On our forklift's mast, each lift chain ends in an M16 threaded anchor that has to be held to the fixed frame. Please design the holder.

Datum: the anchor's vertical axis, and the top face of the frame's cross tie. The tie is a steel bar 25 mm deep and 30 mm high, and its front face lies 31 mm behind the axis. A 20 mm wide post stands on the tie, in line with the anchor. Its foot is level with the tie's top and reaches 15 mm in front of the tie, where it needs something to stand on.

The anchor has a nut above and a nut below, 24 mm across flats, for setting the chain's length. The chain pulls straight up with at most 10 kN. The moving mast passes 58 mm in front of the axis. We need 400 a year.

The pull acts 31 mm in front of the tie, so this is a short bracket in bending. I make it a block of 20 mm S355 plate, laser cut, tumbled and welded to the tie's front face.

It is 44 mm wide. The moment is 10 kN x 31 mm = 310 N m, and the 44 x 20 mm root has a section modulus of 2,930 mm³, which gives 106 MPa even if the post takes nothing. Set flush with the tie's top, the block also gives the post's foot its seat.

A 17.5 mm hole passes the M16 anchor with room to align it, and leaves 13 mm of steel on each side and a full seat for both nuts. The block ends 22 mm in front of the axis, well short of the moving mast, and its two free corners are rounded to 12 mm.

The model, in CadQuery:

```python
"""Anchor lug. The origin is on the anchor's axis at the block's underside, 20 mm below the tie's top; y points to the moving mast, z up."""

import cadquery as cq

TIE = (25, 30)
TIE_BACK = -234
SHEAVE_Y = -120
CHAIN_R = 58
ANCHOR_Y = SHEAVE_Y - CHAIN_R
LUG_T = 20

tie_face = TIE_BACK + TIE[0] - ANCHOR_Y

result = (
    cq.Workplane("XY", origin=(0, tie_face, 0))
    .box(2 * 22, 22 - tie_face, LUG_T, centered=(True, False, False))
    .edges("|Z and >Y")
    .fillet(12)
    .faces(">Z")
    .workplane(origin=(0, 0, 0))
    .hole(17.5)
)
```
